- Right-handed propeller for a small flooded thruster that runs in both directions.
- Datum: the rotor's top face and its axis.
- Rotor: 20.2 mm across and 11.4 mm long below the datum, with three M2 threads, 3 mm deep, on a 7.2 mm radius, 120° apart.
- Duct round the blades: bore at least 32.2 mm.
- Free height: 12 mm above the datum, 12 mm below it.
- Works at 5,900 rpm and 25 mN·m; about 2.1 N of thrust wanted at rest.
- Fresh and salt water, with some sand and weed.
- 60,000 a year.

The rotor fills most of the duct's width, which leaves only a narrow ring of water. I put the hub over the rotor like a cap, with a wall of 1.4 mm above the blades and 1.1 to 1.3 mm below them, and make it 23.4 mm across. The blades then stand out 3.7 mm to a diameter of 30.8 mm, about 0.7 mm short of the duct.

Blades that short need length round the hub. There are five, each spanning 52° and rising 7.5 mm, which is a pitch of 7.5 x 360/52 = 52 mm. Measured along the axis, they are thickest in the middle, 1.6 mm, and 0.9 mm at both edges, since either edge may lead. Square to their sloping faces, that is about 1.3 to 1.4 mm and 0.7 to 0.8 mm. The 20° gaps between them let two tool halves meet without undercuts.

Glass-filled PBT keeps thin blades stiff and takes up little water. Three screws carry 25 / 7.2 / 3 = 1.2 N each. Their heads sit in wells in the dome, over 2.2 mm of plastic, which leaves an M2 x 5 screw 2.8 mm of thread.

The model, in CadQuery:

```python
"""Right propeller. z runs up the rotor's axis, and the rotor's top face, the datum, is at z = 21.8."""

import math
import cadquery as cq

DRAFT = 0.7
MOTOR_PCR = 7.2
BELL_R = 10.1
ROTOR_Z = 18.8
ROTOR_T = 3
HUB_R, HUB_Z, DOME_H, HUB_SEAT = 11.7, 11, 7.2, 2.2
BLADES, BLADE_R, BLADE_ARC, BLADE_Z, BLADE_RISE = 5, 15.4, 52, 12.2, 7.5
ROTOR_TOP = ROTOR_Z + ROTOR_T


def polar(r, angle):
    return r * math.cos(math.radians(angle)), r * math.sin(math.radians(angle))


def motor_holes(r, z0, z1, draft=0):
    """Core pins of radius r at z0, which widen toward z1 by their draft."""
    return (
        cq.Workplane("XY", origin=(0, 0, z0))
        .polarArray(MOTOR_PCR, 60, 360, 3)
        .circle(r)
        .extrude(z1 - z0, taper=-draft)
    )


def blade_sections(hand):
    """Angle and height of five stations along a blade, with its thickness there."""
    return [
        (hand * BLADE_ARC * (f - 0.5), BLADE_Z + BLADE_RISE * f, t)
        for f, t in ((0, 0.9), (0.25, 1.4), (0.5, 1.6), (0.75, 1.4), (1, 0.9))
    ]


def radial(angle, r0, r1, z0, z1):
    corners = ((r0, z0), (r1, z0), (r1, z1), (r0, z1))
    return cq.Wire.makePolygon([cq.Vector(*polar(r, angle), z) for r, z in corners], close=True)


def around(shape):
    """The shape once for each blade."""
    return [shape.rotate(cq.Vector(0, 0, 0), cq.Vector(0, 0, 1), k * 360 / BLADES) for k in range(BLADES)]


def dome(r, height, z0, skirt):
    """A skirt of radius r at z0 under an elliptical dome."""
    crown = [(skirt * math.cos(a), ROTOR_TOP + height * math.sin(a)) for a in (k * math.pi / 12 for k in range(6))]
    crown.append((1, ROTOR_TOP + height))
    return (
        cq.Workplane("XZ")
        .moveTo(0, z0)
        .lineTo(r, z0)
        .lineTo(*crown[0])
        .spline(crown[1:], parameters=list(range(len(crown))), includeCurrent=True)
        .lineTo(0, ROTOR_TOP + height)
        .close()
        .revolve(360, (0, 0, 0), (0, 1, 0))
    )


def under_blades(hand):
    """All that lies under the blades' middles, and under the line that runs back down from each to the next."""
    pitch, stations = 360 / BLADES, [(a, z) for a, z, _ in blade_sections(hand)]
    (first, low), (last, high) = stations[0], stations[-1]
    stations = [(first - hand, low), *stations[1:-1], (last + hand, high), (first + hand * (pitch - 1), low)]
    wave = cq.Solid.makeLoft([radial(a, HUB_R - 0.85, BLADE_R + 3, 0, z) for a, z in stations], True)
    return around(wave)


hand = 1

blade = cq.Solid.makeLoft([radial(a, HUB_R - 0.7, BLADE_R, z - t / 2, z + t / 2) for a, z, t in blade_sections(hand)])

room = dome(BELL_R + 0.2, DOME_H - 1.4, HUB_Z - 1, BELL_R + 0.08).cut(motor_holes(3.3, ROTOR_TOP, 30, DRAFT))

# The hub draws upward over the blades and downward under them
core = (
    cq.Workplane("XY", origin=(0, 0, HUB_Z - 1))
    .circle(HUB_R - 0.3)
    .extrude(ROTOR_TOP - HUB_Z + 1, taper=-0.6)
    .val()
)
hub = dome(HUB_R, DOME_H, HUB_Z, HUB_R - 0.12).val().cut(*[wave.cut(core) for wave in under_blades(hand)])

screw = cq.Workplane(obj=hub.clean())
for b in around(blade):
    screw = screw.union(b)

result = (
    screw.cut(room)
    .cut(motor_holes(2.2, ROTOR_TOP + HUB_SEAT, 30, 1))
    .cut(motor_holes(1.1, ROTOR_TOP - 1, 30))
)
```
